One shaft design is to serve both the load-break switch and the earthing switch of a 10 kV kiosk, 300 a year, each turned through 90° by hand and spring. Measured inward from the outer face of the front side plate, it runs in bronze bearings of 25 mm bore from -8 to 12 mm and from 648 to 668 mm; between them, levers with a 30.2 mm bore are welded on, or a tube turns on it in bushes of the same bore. Outside the front plate an 8 mm cam with a 17.1 mm square hole sits from -26 to -18 mm, followed by a handle hub with a 25 mm deep square socket and an M10 bolt on the axis; the hand gives at most 250 N at 380 mm, and a spring presses on the cam with 2000 N, 28 mm outside the plate.

Levers are welded to it, so the shaft is S235. Bright bar of 30 mm already fits their bores and the bushes, and only the ends need machining.

Journals of 24.9 mm are turned at both ends. Their shoulders leave 0.25 mm at each bearing, so the bearings also locate the shaft endways. The spring's push, 30 mm outside the middle of the front bearing, bends the journal with 2000 x 30 / 1516 = 40 MPa.

A 17 mm square, 32 mm long, drives cam and hub together. Its corners measure 24 mm, so the bearing slides over it. The hand's torque is 250 x 0.38 = 95 N m, which gives 95,000 / (0.208 x 17³) = 93 MPa in shear, or about 100 with the tapped hole. The square ends 24 mm beyond the cam, 1 mm short of the socket's floor, so the M10 bolt clamps the hub on the cam and the cam on its shoulder.

The part in CadQuery (millimetres):

```python
"""Switch shaft."""

import cadquery as cq

RUNNING = 0.1
UNIT_W = 660
SHAFT_D, JOURNAL_D, SHAFT_SQUARE, SQUARE_L, SHAFT_THREAD = 30, 25, 17, 32, 20
BEARING_L = 12
BEARING_FLANGE = 8
LINK_PLAY = 0.25
CAM_OUT = 18
PITCH = {4: 0.7, 5: 0.8, 6: 1, 8: 1.25, 10: 1.5, 12: 1.75, 16: 1.5, 20: 1.5, 32: 1.5, 36: 2, 40: 1.5}
TAP_DRILL = {4: 3.3, 5: 4.2, 6: 5, 8: 6.8, 10: 8.5, 12: 10.2, 16: 14.5, 36: 34}

SHAFT_SHOULDERS = (CAM_OUT + BEARING_L + LINK_PLAY, CAM_OUT + UNIT_W - BEARING_L - LINK_PLAY)


def turn(*profile):
    """Revolves a profile of (radius, z) about Z."""
    return cq.Workplane("XZ").polyline(profile).close().revolve(360, (0, 0, 0), (0, 1, 0))


def tap_blind(d, z, depth):
    """A tapped hole on the axis, from z upward or downward; its core hole goes two pitches further."""
    way, core = (1 if depth > 0 else -1), TAP_DRILL[d] / 2
    floor = z + depth + way * 2 * PITCH[d]
    return turn((0, z), (d / 2, z), (d / 2, z + depth), (core, z + depth), (core, floor), (0, floor + way * 0.6 * core))


def make_switch_shaft():
    """Along Z from the cam's seat; a square carries cam and handle."""
    (first, last), end, journal = SHAFT_SHOULDERS, CAM_OUT + UNIT_W + BEARING_FLANGE + 2, (JOURNAL_D - RUNNING) / 2
    shaft = (
        cq.Workplane("XY")
        .circle(journal).extrude(end)
        .faces(">Z").chamfer(1)
    )
    body = cq.Workplane("XY", origin=(0, 0, first)).circle(SHAFT_D / 2).extrude(last - first)
    square = cq.Workplane("XY").rect(SHAFT_SQUARE, SHAFT_SQUARE).extrude(-SQUARE_L)
    return shaft.union(body).union(square).cut(tap_blind(10, -SQUARE_L, SHAFT_THREAD))


result = make_switch_shaft()
```
